Two camera pods tilt together, one on each side of a robot's head. Design the shaft that joins them. Positions are from its middle, along its axis.

- Bearings 20 x 32 x 7 mm, from 38 to 45 mm on each side.
- Pod hubs, 20 mm bore, from 45 to 66 mm on each side. M4 set screws at ±62 mm, both facing backward.
- Gear hub, 20 mm bore, from -38 to -10.5 mm. M4 set screw at -15 mm, turned 36° from the others.
- Everything slides on from the ends.
- Camera leads, up to 2.5 mm thick, come from behind at the middle, rising at 36°, and must reach both pods without showing. They stay put there while the shaft turns through 124°, with the cameras from 32° below level to 92° above.
- The gear slips at 3.5 N m, and one pod may take it all.
- Indoors, unpainted. 200 a year.

The leads go inside, so the shaft is a tube, 20 mm outside with a 12.5 mm bore and 130 mm long. They leave by its ends and enter by a notch from -5 to 25 mm, the free stretch beside the gear hub. The notch opens half the tube and faces backward when the cameras are level, so it can turn past the leads. With the cameras 32° down, the leads lie 32 + 36 = 68° from its middle and 22° from its edge, which leaves 10° beside a 2.5 mm lead. With them 92° up there is more room.

That half tube is the weakest place. With a 3.7 mm wall and a 25.5 mm arc, 3.5 N m gives 3500 × 3.7 / 445 = about 29 MPa in shear and twists it by some 0.2°. Both are small for 303 stainless, which also needs no coating on the seats.

Three flats, 0.8 mm deep, take the set screws and fix the pods' angle to each other. Burrs stay below the seat, so hubs still slide off. The tube is turned, flats and notch are milled, and tumbling rounds the edges that the leads touch.

The part in FreeCAD (millimetres):

```python
"""Tilt shaft. The notch takes half the tube and its edges are tumbled round: at either stop it is still 10 degrees off the wires."""

import FreeCAD as App
import Part
from FreeCAD import Vector

SLIP = 0.02  # taken off a shaft or spigot that is pushed in by hand
SHAFT_D = 20
SHAFT_BORE = 12.5
SHAFT_FLAT = 9.2
HEAD_W = 96
HEAD_WALL = 3
WHEEL_TEETH = 50
WHEEL_SCREW_Z = 8.5
HUB_TURN = 5 * 360 / WHEEL_TEETH  # of the gear hub's set screw from the pods', by five of the gear's teeth, so that a hex key can reach it
CARRIER_DROP = 21.5
POD_HUB_END = 65


def half_section(points):
    """The (radius, z) section of a turned piece. A third number breaks that corner by so much."""
    corners = []
    for before, here, after in zip([points[-1], *points], points, [*points[1:], points[0]]):
        corner = Vector(here[0], 0, here[1])
        if len(here) > 2:
            for p in (before, after):
                corners.append(corner + (Vector(p[0], 0, p[1]) - corner).normalize() * here[2])
        else:
            corners.append(corner)
    return Part.Face(Part.makePolygon(corners + corners[:1]))


POD_SCREW_Y = POD_HUB_END - 3
TILT_FLATS = {-POD_SCREW_Y: 0, HEAD_WALL + CARRIER_DROP - HEAD_W / 2 + WHEEL_SCREW_Z: HUB_TURN, POD_SCREW_Y: 0}  # place along the shaft: angle
WIRE_NOTCH_Z, WIRE_NOTCH_L = -5, 30

r, bore = (SHAFT_D - SLIP) / 2, SHAFT_BORE / 2
section = half_section([(bore, -POD_HUB_END, 0.6), (r, -POD_HUB_END, 0.5), (r, POD_HUB_END, 0.5), (bore, POD_HUB_END, 0.6)])
shaft = section.revolve(Vector(0, 0, 0), Vector(0, 0, 1), 360)

for z, turn in TILT_FLATS.items():
    flat = Part.makeBox(4, SHAFT_D, 6, Vector(SHAFT_FLAT, -SHAFT_D / 2, z - 3))
    flat.rotate(Vector(0, 0, 0), Vector(0, 0, 1), turn)
    shaft = shaft.cut(flat)

notch = Part.makeBox(SHAFT_D, SHAFT_D, WIRE_NOTCH_L, Vector(0, -SHAFT_D / 2, WIRE_NOTCH_Z))
shaft = shaft.cut(notch)

result = shaft.removeSplitter()
Part.show(result)
```
